- Takes the drive from a mitre gear to a large spur wheel in a welding positioner's headstock.
- Distances run along the shaft from the point where the mitre axes cross.
- Mitre gear: from 18 to 36 mm, with a 17 mm hexagon hole up to 29.5 mm and a 20 mm bore behind it. A 1 mm shim follows.
- Bearings: a matched pair, 30 mm bore, from 37 to 63 mm.
- Spur wheel: 130 teeth, module 1.5, from 84 to 96 mm, its axis 111 mm away. There is no bearing beyond it.
- Torque 18.6 N m lasting, 45 N m peak, at up to 3,000 rpm. Under load, shaft and wheel lean apart by up to 0.04 mm across the teeth.
- Runs in grease. 200 a year.

A centre distance of 111 mm with 130 teeth leaves 18 for the pinion. Its root is only 23.25 mm across, too small for a separate gear on a stout shaft, so teeth and shaft are one piece of 16MnCr5: turned, hobbed, hardened, and ground at its seats.

Bearings, shim and mitre gear all go on from the other end against a 35 mm collar, and an M6 end screw holds them. The nose has a 17 mm hexagon to drive the gear and a 20 mm round to centre it.

The teeth overhang. At 45 N m they push with 3.5 kN, 23 mm from the collar, which gives 78 MPa in the 22 mm neck. The neck is just below the root diameter, so the hob clears it. The collar is only 16 mm from the teeth, though, and stands 5.9 mm above their root: at full depth a 60 mm hob reaches 17.8 mm and would cut into it. Use a hob of at most 45 mm across, which reaches 15.2 mm.

The teeth are 14 mm long and overlap the wheel by 1 mm each side. Toward the neck they thin by 0.03 mm a flank, to spread the load when the shafts lean.

The part in FreeCAD (millimetres):

```python
"""Pinion shaft."""

import FreeCAD as App
import Part
from FreeCAD import Vector
from math import acos, cos, degrees, hypot, pi, radians, sin, tan

PITCH = {5: 0.8, 6: 1, 8: 1.25, 10: 1.5, 12: 1.75, 16: 2, 20: 2.5}
TAP_DRILL = {5: 4.2, 6: 5, 8: 6.8, 10: 8.5, 12: 10.2, 16: 14, 20: 17.5}


def polar(r, angle):
    return r * cos(radians(angle)), r * sin(radians(angle))


MODULE = 1.5
BACKLASH = 0.05
PINION_TEETH = 18
WHEEL_Z = 102
WHEEL_T = 12
APEX_Z = 198
MITRE_FRONT = 18
MITRE_BACK = 36
MITRE_BORE = 20
MITRE_HEX, MITRE_HEX_END, MITRE_HEX_GRIP, MITRE_GRIP = 17, 29.5, 0.01, 0.02
SHIM = (30.1, 42, 1)  # picked at assembly to set the backlash
SHAFT_BEARING = (30, 55, 13)
SHAFT_D = SHAFT_BEARING[0] + 0.015  # m5: it takes up the 0.02 of end play to which each back-to-back pair is matched
SHAFT_BEARING_AT = MITRE_BACK + SHIM[2]
COLLAR_AT = SHAFT_BEARING_AT + 2 * SHAFT_BEARING[2]
INPUT_SEAL = (35, 55, 8)
END_SCREW_DEPTH = 16
PINION_FROM, PINION_TO, PINION_NECK_D = APEX_Z - WHEEL_Z - WHEEL_T - 1, APEX_Z - WHEEL_Z + 1, 22
PINION_FACE = PINION_TO - PINION_FROM
PINION_CROWN = 0.03  # off each flank at the neck: pinion and wheel overhang their bearings, and lean apart under load


def chamfered(points):
    """A turned outline from (diameter, z) or (diameter, z, chamfer), as (radius, z)."""
    out = []
    for i, (d, z, *size) in enumerate(points):
        if not size:
            out.append((d / 2, z))
            continue
        for d2, z2, *_ in (points[i - 1], points[(i + 1) % len(points)]):
            share = size[0] / hypot((d2 - d) / 2, z2 - z)
            out.append(((d + (d2 - d) * share) / 2, z + (z2 - z) * share))
    return out


def section(points):
    corners = [Vector(r, 0, z) for r, z in chamfered(points)]
    return Part.Face(Part.makePolygon([*corners, corners[0]]))


def tap(d, start, depth):
    """A blind thread, drilled three pitches deeper."""
    thread = Part.makeCylinder(d / 2, depth, Vector(0, 0, start))
    return thread.fuse(Part.makeCylinder(TAP_DRILL[d] / 2, depth + 3 * PITCH[d], Vector(0, 0, start)))


def half_tooth(teeth, r, backlash):
    """In degrees, at that radius."""
    pitch = MODULE * teeth / 2
    roll = acos(min(pitch * cos(radians(20)) / r, 1))
    return degrees((pi * MODULE / 2 - backlash) / (2 * pitch) + tan(radians(20)) - radians(20) - tan(roll) + roll)


def gear_outline(teeth, z, backlash=BACKLASH):
    """Involute teeth of 20 degrees, one of them on +x; radial below the base circle."""
    pitch = MODULE * teeth / 2
    base, root, tip = pitch * cos(radians(20)), pitch - 1.25 * MODULE, pitch + MODULE

    def half_angle(r):
        return half_tooth(teeth, r, backlash)

    def point(r, angle):
        return Vector(*polar(r, angle), z)

    def spline(points):
        curve = Part.BSplineCurve()
        curve.interpolate(points)
        return curve.toShape()

    def arc(r, start, end):
        return Part.makeCircle(r, Vector(0, 0, z), Vector(0, 0, 1), start, end)

    radii = [base + (tip - base) * (k / 4) ** 1.5 for k in range(5)]
    foot, top = half_angle(base), half_angle(tip)
    edges = []
    for k in range(teeth):
        a = 360 * k / teeth
        edges += [
            Part.makeLine(point(root, a - foot), point(base, a - foot)),
            spline([point(r, a - half_angle(r)) for r in radii]),
            arc(tip, a - top, a + top),
            spline([point(r, a + half_angle(r)) for r in reversed(radii)]),
            Part.makeLine(point(base, a + foot), point(root, a + foot)),
            arc(root, a + foot, a + 360 / teeth - foot),
        ]
    return Part.Wire(edges)


def hexagon_flats(flats, start, end):
    """The waste around a hexagon."""
    corners = [Vector(*polar(flats / 2 / cos(radians(30)), 60 * k), start) for k in range(6)]
    hexagon = Part.Face(Part.makePolygon([*corners, corners[0]])).extrude(Vector(0, 0, end - start))
    return Part.makeCylinder(flats, end - start, Vector(0, 0, start)).cut(hexagon)


SHAFT_TOP, NOSE_D, NOSE_FLATS, NOSE_FLATS_END = MITRE_FRONT + 0.5, MITRE_BORE + MITRE_GRIP, MITRE_HEX + MITRE_HEX_GRIP, MITRE_HEX_END + 0.5
SHAFT_HEAD = [(NOSE_D, SHAFT_TOP, 1.7), (NOSE_D, SHAFT_BEARING_AT - 0.5), (SHAFT_D, SHAFT_BEARING_AT - 0.5, 0.3), (SHAFT_D, COLLAR_AT), (INPUT_SEAL[0], COLLAR_AT, 0.5)]
PINION_SHAFT = [*SHAFT_HEAD, (INPUT_SEAL[0], COLLAR_AT + 4), (PINION_NECK_D, COLLAR_AT + 4), (PINION_NECK_D, PINION_FROM)]


def pinion_backlash(z):
    """The crown is a parabola from the teeth's free end."""
    return BACKLASH + 2 * PINION_CROWN * ((PINION_TO - z) / PINION_FACE) ** 2


shaft = section([(0, SHAFT_TOP), *PINION_SHAFT, (0, PINION_FROM)]).revolve(Vector(0, 0, 0), Vector(0, 0, 1), 360)
pinion = Part.makeLoft([gear_outline(PINION_TEETH, z, pinion_backlash(z)) for z in (PINION_FROM, PINION_FROM + PINION_FACE / 2, PINION_TO)], True)
shaft = shaft.fuse(pinion)
shaft = shaft.cut(hexagon_flats(NOSE_FLATS, SHAFT_TOP, NOSE_FLATS_END))
shaft = shaft.cut(tap(6, SHAFT_TOP, END_SCREW_DEPTH))

result = shaft
Part.show(result)
```
